A compression spring, 20 mm outside and 14.4 mm inside, stands upright on two bars with a 5 mm gap between them. This part spreads its force of up to 345 N and centres it. The datum is the spring's lower end. The bars' top lies 1.5 mm below, and they share a 10 mm hole on the spring's axis. For fitting, an M4 screw with a head 7.6 mm across and 2.2 mm high holds the spring compressed. It pulls on this part from below, and is later taken out downward through the hole. Ten units a year need one each.

Everything here is round and on one axis, so the seat is turned from brass bar.

A flange 20 mm across and 1.5 mm thick carries the end coil and bridges the gap to both bars. Below it, a 9.9 mm pilot, 1 mm long, drops into the shared hole and fixes the seat's place. Above it, a 14 mm spigot, 5.5 mm high, centres the spring with 0.2 mm a side.

The fitting screw's head lies in an 8 mm bore, 6 mm deep, that runs up inside pilot and spigot. It is thus out of the bars' way and can drop out later. A 2 mm floor with a 4.5 mm hole takes its pull. Under the head there is about 29 mm², so 345 N presses the brass with 12 MPa.

The model, in CadQuery:

```python
"""Spring seat. About the spring's lower end. It bridges both bars, and holds the cage screw's head."""

import cadquery as cq

EDGE = 0.3  # broken edges
SLIP = 0.1  # off a spigot that locates
CLEAR = {3: 3.4, 4: 4.5}
SPRING_D = 20
SPRING_FLANGE_T = 1.5
SPRING_PILOT = 1
SPRING_SPIGOT_D = 14
SPRING_SEAT_L = 5.5
SEAT_PILOT_D = 10
CAGE_M = 4
CAGE_BORE_D = 8
CAGE_BORE = 6

pilot_d, low = SEAT_PILOT_D - SLIP, -SPRING_FLANGE_T - SPRING_PILOT

pilot = (
    cq.Workplane("XY", origin=(0, 0, low))
    .circle(pilot_d / 2)
    .extrude(SPRING_PILOT)
    .faces("<Z")
    .edges()
    .chamfer(EDGE)
)
flange = (
    cq.Workplane("XY", origin=(0, 0, -SPRING_FLANGE_T))
    .circle(SPRING_D / 2)
    .extrude(SPRING_FLANGE_T)
    .faces("<Z")
    .edges()
    .chamfer(EDGE)
)
spigot = (
    cq.Workplane("XY")
    .circle(SPRING_SPIGOT_D / 2)
    .extrude(SPRING_SEAT_L)
    .faces(">Z")
    .edges()
    .chamfer(1)
)

seat = (
    flange.union(pilot)
    .union(spigot)
    .faces("<Z")
    .workplane(origin=(0, 0, low))
    .cboreHole(CLEAR[CAGE_M], CAGE_BORE_D, CAGE_BORE)
)

result = seat
```
